- Job: end the downward travel of a sprung drive wheel softly when the robot is lifted or a wheel drops off an edge.
- It sits round an upright steel rod, 11.96 mm in diameter, and on the flat bracket that carries the rod.
- A steel tube slides on the rod above it. At rest, the tube's lower end is 21 mm above the bracket; it must stop after 10 mm of descent. The end face is 17 mm across, and flush with it is the flat underside of the aluminium block that the tube is pressed into.
- The part must stay down on the bracket as the tube rises.
- Load: about 45 N from spring and wheel, with a knock on arrival.
- Room: 17 mm from the rod's axis to the next moving part.
- Near a wet floor, indoors.
- 2,400 a year.

This is a plain ring, so I cut it from extruded rubber tube and need no mould. The length follows from the travel: 21 − 10 = 11 mm.

The bore is 11 mm, 0.96 less than the rod, so the ring grips by its own stretch and stays on the bracket without glue. Extruded tube commonly holds such a bore only to ±0.5 mm: a bore of 11.6 mm could come out at 12.1 mm, 0.14 mm loose on the rod, but this one at its largest, 11.5 mm, is still 0.46 mm under it. At 20 mm outside, it covers the tube's whole end face and stays well inside the free radius.

Natural rubber takes repeated knocks well. The tube's end and the block round it press on about 150 mm² of the ring, so the 45 N makes only 0.3 MPa and leaves most of its give for the impact.

The model, in build123d:

```python
"""Lower buffer."""

from build123d import *

ADD = Mode.ADD
CUT = Mode.SUBTRACT
WHEEL_D = 140
AXLE_Z = WHEEL_D / 2
GUIDE_D = 12
STROKE = 10
BLOCK_Z = (-6, 34)
BUFFER_D = 20
CRADLE_Z = 40
CRADLE_T = 3
GUIDE_Z = CRADLE_Z + CRADLE_T


def outline(points, plane=Plane.XY):
    """A face through corners (u, v) or (u, v, radius)."""
    with BuildSketch() as sketch:
        Polygon(*[p[:2] for p in points], align=None)
        for u, v, *radius in points:
            if radius and radius[0]:
                fillet(sketch.vertices().sort_by_distance((u, v, 0))[0], radius[0])
    return plane * sketch.sketch.faces()[0]


def turned(points, mode=ADD, plane=Plane.XY, arc=(0, 360)):
    """Revolves a profile of (r, z) about the plane's z, between two bearings."""
    solid = Solid.revolve(outline(points, Plane.XZ), arc[1] - arc[0], Axis.Z)
    add(plane * (solid.rotate(Axis.Z, arc[0] - 90) if arc != (0, 360) else solid), mode=mode)


def rod(d, z0, z1, mode=ADD, plane=Plane.XY, end_d=None):
    """A cylinder from z0 to z1, or a cone that is end_d across at z1."""
    turned([(0, z0), (d / 2, z0), ((end_d or d) / 2, z1), (0, z1)], mode, plane)


TUBE_Z = AXLE_Z + BLOCK_Z[0]
LOWER_BUFFER_L = TUBE_Z - STROKE - GUIDE_Z
BUFFER_BORE = GUIDE_D - 1  # extruded to within 0.5, it still grips the rod at its widest
bore = BUFFER_BORE
d = BUFFER_D
length = LOWER_BUFFER_L

with BuildPart() as part:
    rod(d, 0, length)
    rod(bore, 0, length, CUT)

result = part.part
```
